A power wheelchair's legrest is a hollow beam with a folding footplate at its end. One of these parts on each side of the beam carries the footplate. Positions in mm, (along the beam, towards the shin) from the legrest's hinge:

- M6 threads in the beam's side: (345, -6) and (390, -6).
- Footplate hinge: (456, 9), a shoulder screw with M8 thread.
- Bump roller, 50 diameter: (461, -18), a shoulder screw with M6 thread.
- The footplate turns 62°. An 8 mm pin on it, 28 from the hinge, moves from 221.5° to 159.5° and must be stopped at both ends.
- Worst load: a 136 kg rider stands on the open footplate, 158 from its hinge. Each side's pin then presses with 3.8 kN.
- Outdoor use; 600 a year.

The stop pin's 3.8 kN decides the material. In 8 mm S355 it presses with 3,800 / (8 × 8) = 59 MPa, so the plain laser-cut edge can be the stop and no hardened insert is needed.

An arc slot 8.3 mm wide guides the pin, and its two ends limit the footplate to 62°. At the loaded end 4.9 mm of steel stands ahead of the pin. Shear there is 3,800 / (2 × 4.9 × 8) = 48 MPa.

The plate is thick enough to tap directly, M8 for the hinge and M6 for the roller, so no nut on the hinge screw stands in the roller's way. Plain 6.6 mm holes take the two beam screws. The outline wraps round these points with radii of 11 to 13 mm and is hollowed by an 18 mm radius on the shin side. The plate is the same for left and right.

The part in CadQuery (millimetres):

```python
"""Ankle plate."""

import math
import cadquery as cq


def polar(radius, angle, origin=(0, 0)):
    return origin[0] + radius * math.cos(math.radians(angle)), origin[1] + radius * math.sin(math.radians(angle))


def aim(a, b):
    return math.degrees(math.atan2(b[1] - a[1], b[0] - a[0]))


LEGREST_ANGLE = -22
KNUCKLE = 8
FOOT_PIN = 8
LEG_BEAM_Y = -6
ANKLE_SCREWS = (345, 390)
FOOT_HINGE, FOOT_ROLLER, FOOT_ANGLE, FOOT_RANGE = (456, 9), (461, -18), 129.5, (0, 62)
FOOT_STOP = polar(28, 70)
CLEAR = {3: 3.4, 4: 4.5, 5: 5.5, 6: 6.6, 8: 9, 10: 11}


def lever(*circles):
    """Outline of a band laid anticlockwise round circles (x, y, radius); it passes behind those of negative radius."""
    pairs = list(zip(circles, [*circles[1:], circles[0]]))
    normals = [aim(a, b) - math.degrees(math.acos((a[2] - b[2]) / math.dist(a[:2], b[:2]))) for a, b in pairs]
    outline = cq.Workplane("XY").moveTo(*polar(circles[0][2], normals[-1], circles[0]))
    for (a, b), before, after in zip(pairs, [normals[-1], *normals], normals):
        sweep = (after - before) % 360 if a[2] > 0 else -((before - after) % 360)
        outline = (
            outline
            .threePointArc(polar(a[2], before + sweep / 2, a), polar(a[2], after, a))
            .lineTo(*polar(b[2], after, b))
        )
    return outline.close()


def arc_slot(centre, radius, start, sweep, wide):
    inner, outer = radius - wide / 2, radius + wide / 2
    middle, end = start + sweep / 2, start + sweep
    return (
        cq.Workplane("XY")
        .moveTo(*polar(outer, start, centre))
        .threePointArc(polar(outer, middle, centre), polar(outer, end, centre))
        .tangentArcPoint(polar(inner, end, centre), relative=False)
        .threePointArc(polar(inner, middle, centre), polar(inner, start, centre))
        .tangentArcPoint(polar(outer, start, centre), relative=False)
        .close()
    )


FOOT_TURN = FOOT_ANGLE - LEGREST_ANGLE


def make_ankle_plate():
    slot = arc_slot(
        FOOT_HINGE, math.hypot(*FOOT_STOP), FOOT_TURN + aim((0, 0), FOOT_STOP), -FOOT_RANGE[1], FOOT_PIN + 0.3
    ).extrude(KNUCKLE)
    return (
        lever((340, LEG_BEAM_Y, 12), (*FOOT_ROLLER, 11), (*FOOT_HINGE, 13), (429, 17, 11), (392, 26, -18))
        .extrude(KNUCKLE)
        .pushPoints([FOOT_HINGE]).circle(8 / 2).cutThruAll()
        .pushPoints([FOOT_ROLLER]).circle(6 / 2).cutThruAll()
        .pushPoints([(x, LEG_BEAM_Y) for x in ANKLE_SCREWS]).circle(CLEAR[6] / 2).cutThruAll()
        .cut(slot)
    )


result = make_ankle_plate()
```
